A 3.1 kg unmanned aeroplane lands on its belly on grass. When it comes in more than about 2° nose-up, the tail touches first, and this piece has to take the rubbing in place of the body's 0.8 mm nylon skin.

The body is round there. Measured aft from the nose, with heights from its centre line, its lowest line and radius are: at 860, −51.9 and 36.6 mm; at 885, −51.5 and 34.2 mm; at 908, −51.1 and 31.9 mm. Behind 909 the edge is rounded off and gives no hold.

At a sink of 1 m/s the tail brings about 0.4 J. The piece wears, so the pilot must be able to replace it in the field. We need four a year, plus spares.

This is a wearing piece that must follow a curved belly, so I print it in PA12: it slides well on grass, and its hollow top comes out to the body's own shape, less 0.15 mm for the adhesive. It is stuck on and peels off.

It stands 1 mm proud at the front and 3 mm from 885 aft, so grass meets a ramp first and the depth for wear lies where the tail touches. The strip is 47 mm long and ends at 907.5, just ahead of the rounded edge. It is 12 mm wide with 4 mm corners in plan. At that width the body curves away by only about 0.5 mm, so the strip stays thin at its sides too.

The model, in CadQuery:

```python
"""Tail skid."""

import math
import cadquery as cq

GLUE = 0.15  # bond line
POD_LENGTH, POD_R = 917, 65
NOSE_LENGTH, NOSE_POWER = 316, 0.42  # an ellipse would be 0.5
NOSE_DROOP, NOSE_DROOP_LENGTH = 8, 220
TAIL_R, TAIL_POWER, TAIL_DROOP = 31, 1.8, 20  # slim and low, 15 clear of the propellers
POD_STATIONS = (0.1, 1, 3, 7, 14, 25, 40, 60, 85, 115, 150, 190, 235, 285, 340, 400, 465, 535, 610, 685, 760, 835, POD_LENGTH)
POD_SEAM = -465
SKID_WIDTH, TAIL_SKID = 18, ((-860, 1), (-885, 3), (-908, 3))  # it lands on three skids along the keel; x and height of the last


def pod_ring(x):
    """Height of the centre, and radius, of the pod at x."""
    aft = -x
    nose = 1 - (1 - min(aft, NOSE_LENGTH) / NOSE_LENGTH) ** 2
    tail = max(aft - NOSE_LENGTH, 0) / (POD_LENGTH - NOSE_LENGTH)
    droop = NOSE_DROOP * max(1 - aft / NOSE_DROOP_LENGTH, 0) ** 2 + TAIL_DROOP * (max(POD_SEAM - x, 0) / (POD_LENGTH + POD_SEAM)) ** 2
    return -droop, POD_R * nose**NOSE_POWER - (POD_R - TAIL_R) * tail**TAIL_POWER


def keel(x):
    level, radius = pod_ring(x)
    return level - radius


def pod_body(inset=0.0):
    """The pod as a solid, inset from its skin."""
    rings = []
    for aft in POD_STATIONS:
        level, radius = pod_ring(-aft)
        slope = math.atan((pod_ring(-aft - 0.01)[1] - radius) / 0.01)
        x = -aft - inset * math.sin(slope) if aft < POD_LENGTH else inset - aft
        plane = cq.Plane(origin=(x, 0, level), xDir=(0, 0, -1), normal=(1, 0, 0))
        rings.append(cq.Workplane(plane).circle(max(radius - inset * math.cos(slope), 1)).val())
    return cq.Workplane(obj=cq.Solid.makeLoft(rings))


front, rear = TAIL_SKID[0][0], TAIL_SKID[-1][0]
outline = (
    cq.Workplane("XY", origin=((front + rear) / 2, 0, 0))
    .rect(front - rear - 1, SKID_WIDTH - 6)
    .extrude(-2 * POD_R)
    .edges("|Z")
    .fillet(SKID_WIDTH / 2 - 5)
)
strip = (
    cq.Workplane("XZ")
    .polyline([(x, keel(x) - height) for x, height in TAIL_SKID] + [(rear, keel(rear) + 5), (front, keel(front) + 5)])
    .close()
    .extrude(SKID_WIDTH, both=True)
    .intersect(outline)
    .cut(pod_body(-GLUE))
)

result = strip
```
